In the cooling circuit of a cabinet's air conditioner, R-407C vapour flows down from the cooler to the compressor, and a straight vertical piece must join two copper pipes of 18 mm outside diameter and 1 mm wall. The upper pipe ends 1150 mm above the floor and the lower one, fitted afterwards, begins at 700 mm; between them the line passes 18 mm holes in two steel decks, at 750 and 1135 mm. The vapour is at 5 bar, the circuit never exceeds 16 bar, every joint must be tight for good, and 120 pieces are needed a year.

Both pipes have a bore of 18 - 2 = 16 mm. Standard 5/8 inch refrigeration tube measures 15.88 mm, so it slips into them and leaves 0.06 mm all round, a good gap for silver brazing. No sockets or couplings are needed, and the part is a length of copper tube sawn square.

The length is 470 mm: 450 mm between the pipe ends, and 10 mm inside each. At 16 bar the pressure pulls on a joint with 201 mm² x 1.6 MPa = 320 N. Spread over 15.88 x π x 10 = 499 mm² of braze, that is 0.6 MPa.

The wall is 0.8 mm. At 16 bar its stress is 1.6 x 15.88 / (2 x 0.8) = 16 MPa, which copper bears even when brazing has softened it.

The slim tube also passes the 18 mm deck holes with 1 mm to spare all round; an 18 mm pipe would rub.

The part in OpenSCAD (millimetres):

```openscad
// Suction riser. Its lower end, 690 mm above the floor, lies on z = 0.

$fn = 96;
eps = 0.01;

COOLER_DECK = 1138;
COIL_TUBE = 15.88;
COIL_TUBE_WALL = 0.8;
SOCKET = 10;
DRIER_Z = [560, 700];
RISER_FOOT = DRIER_Z[1] - SOCKET;
ELBOW_FOOT = COOLER_DECK + 12;

length = ELBOW_FOOT + SOCKET - RISER_FOOT;

module flat_ring(outside, inside, thick) {
    difference() {
        cylinder(d = outside, h = thick);
        translate([0, 0, -eps])
            cylinder(d = inside, h = thick + 2 * eps);
    }
}

flat_ring(COIL_TUBE, COIL_TUBE - 2 * COIL_TUBE_WALL, length);
```
